The rear end of a sliding steel sleeve in a rivet tool needs a removable closure that backs up a light spring and lets broken mandrels, up to 2.8 mm thick, drop out rearward. The sleeve has an M10 x 0.75 thread 7.5 mm deep from its rear face, a countersink 11.2 mm wide, and flats 13.9 mm apart outside; the spring, 8.4 mm outside and 6.8 mm inside, presses with up to 12 N and must end 6.5 mm in from that face. Users take the closure out for cleaning with a steel strip 7 mm wide and 2 mm thick, and 50,000 are made a year.

With only 12 N to hold, soft cold-heading steel C10C is strong enough, and the piece can be headed hollow and thread rolled with little waste.

The shank is 6.5 mm long and sets the spring's length once the head is tight on the sleeve. The head is 12.5 mm across, wider than the countersink and inside the flats, and 2.5 mm high. Its slot is 2.4 mm wide and 1.3 mm deep for the 2 mm strip.

A 4 mm bore lets the stub through, and a 60 degree funnel at the front, 6.6 mm wide, keeps it from catching on the edge. The funnel stays inside the spring's 6.8 mm bore, so the spring still has a flat ring to sit on.

The part in OpenSCAD (millimetres):

```openscad
// Retaining screw.

$fn = 96;

EDGE = 0.5;
SCREW_D = 10;
SCREW_L = 6.5;
SCREW_BORE = 4;
FUNNEL_D = 6.6;
FUNNEL_ANGLE = 60;
SCREW_HEAD_D = 12.5;
SCREW_HEAD_H = 2.5;
SLOT_W = 2.4;
SLOT_DEEP = 1.3;

eps = 0.01;

// head and stub, with their chamfered ends
module body() {
    rotate_extrude()
        polygon([
            [0, SCREW_HEAD_H],
            [0, -SCREW_L],
            [SCREW_D / 2 - EDGE, -SCREW_L],
            [SCREW_D / 2, -SCREW_L + EDGE],
            [SCREW_D / 2, 0],
            [SCREW_HEAD_D / 2, 0],
            [SCREW_HEAD_D / 2, SCREW_HEAD_H - EDGE],
            [SCREW_HEAD_D / 2 - EDGE, SCREW_HEAD_H]
        ]);
}

module bore() {
    translate([0, 0, -SCREW_L - eps])
        cylinder(d = SCREW_BORE, h = SCREW_L + SCREW_HEAD_H + 2 * eps);
}

// leads the stub in
module funnel() {
    slope = tan(FUNNEL_ANGLE / 2);
    r = FUNNEL_D / 2 + eps * slope;
    translate([0, 0, -SCREW_L - eps])
        cylinder(r1 = r, r2 = 0, h = r / slope);
}

module slot() {
    translate([-SCREW_HEAD_D, -SLOT_W / 2, SCREW_HEAD_H - SLOT_DEEP])
        cube([2 * SCREW_HEAD_D, SLOT_W, SLOT_DEEP + eps]);
}

module screw() {
    difference() {
        body();
        bore();
        funnel();
        slot();
    }
}

screw();
```
